- Carries a clockwise propeller of a toy quadcopter and passes its lift to the frame. Two per craft, 200,000 a year.
- Datum: shaft axis, z up from the pod's underside; mm.
- Acetal gear with a 2.5 bore, z 2.3 to 5.3, pushed on from below.
- Two bushes with 2.5 bores, z 6.25 to 9.6 and 14.9 upward. The lower one's underside, at z 6.25, takes the lift; leave 0.15 there.
- Propeller hub from z 22.8, resting on the shaft's top at z 30.4. Its bore is keyed over the top 3.7: two flats, each 0.95 from the axis. An M1.2 x 4 screw holds it through a 1.0 floor.
- Anticlockwise propellers have three such flats and must not fit.
- Lift 0.4 N; 16 mN m when a blade is blocked. The pod's floor is at z 0.7.

It needs a shoulder for the lift, a grip for the gear and a key for the propeller, all on a 2.4 mm pin. At 200,000 a year soft steel wire is cold-headed: the collar holds 11 mm³, about 2.5 mm of wire, so it upsets easily and no bar is turned away.

The collar is 4.2 across, from z 5.3 to 6.1. Its top runs under the bush and its underside stops the gear. Below it a 2.6 knurl bites into the gear's 2.5 bore.

The top 4 mm have two flats, 1.9 apart. A three-flat bore has a flat where this shaft is round, so the wrong propeller meets 0.25 mm of steel and stops. The end is tapped M1.2, 3.6 deep, for the 3 mm of screw that reach in. Taken as a 1.9 tube with a 1.2 bore, the flatted end sees about 14 MPa at 16 mN m.

The part in CadQuery (millimetres):

```python
"""Rotor shaft."""

import math

import cadquery as cq

SEAM = 8
MOTOR_Z = SEAM
DECK_T = 0.9
DECK_Z = MOTOR_Z - DECK_T
SHAFT_D = 2.4
END_PLAY = 0.3
BUSH_FLANGE_T = 0.85
GEAR_Z = 3.3
GEAR_W = 2
GEAR_HUB_Z, GEAR_TOP = 2.3, GEAR_Z + GEAR_W
SHAFT_FOOT, KNURL_D, COLLAR_D = 1.4, 2.6, 4.2
COLLAR_TOP = DECK_Z - BUSH_FLANGE_T - END_PLAY / 2
FLAT_AT, FLATS_L, THREAD_DEEP = 0.95, 4, 3.6
PROP_SCREW_D = 1.2
PROP_SCREW_PITCH = 0.25
SHAFT_TOP = 30.4


def level(z):
    return cq.Workplane("XY", origin=(0, 0, z))


def keyed(plane):
    """The section of a rotor shaft's upper end."""
    r = SHAFT_D / 2
    x = math.sqrt(r**2 - FLAT_AT**2)
    return (
        plane.moveTo(x, -FLAT_AT)
        .threePointArc((r, 0), (x, FLAT_AT))
        .lineTo(-x, FLAT_AT)
        .threePointArc((-r, 0), (-x, -FLAT_AT))
        .close()
    )


def make_rotor_shaft():
    """A collar over the gear carries the lift into the lower bush, steel on acetal. A knurl takes the gear's torque, and flats drive the propeller."""
    shaft = (
        level(SHAFT_FOOT)
        .circle(SHAFT_D / 2)
        .extrude(SHAFT_TOP - FLATS_L - SHAFT_FOOT)
        .faces("<Z")
        .edges()
        .chamfer(0.15)
    )
    collar = level(GEAR_TOP).circle(COLLAR_D / 2).extrude(COLLAR_TOP - GEAR_TOP)
    knurl = level(GEAR_HUB_Z).circle(KNURL_D / 2).extrude(GEAR_TOP - GEAR_HUB_Z)
    flats = keyed(level(SHAFT_TOP - FLATS_L)).extrude(FLATS_L)
    return (
        shaft.union(collar)
        .union(knurl)
        .union(flats, clean=False)
        .faces(">Z")
        .edges("%CIRCLE")
        .chamfer(0.15)
        .faces(">Z")
        .workplane(origin=(0, 0, SHAFT_TOP))
        .hole(PROP_SCREW_D, THREAD_DEEP, clean=False)
        .faces(">Z")
        .workplane(origin=(0, 0, SHAFT_TOP))
        .hole(PROP_SCREW_D - PROP_SCREW_PITCH, THREAD_DEEP + 3 * PROP_SCREW_PITCH, clean=False)
    )


result = make_rotor_shaft()
```
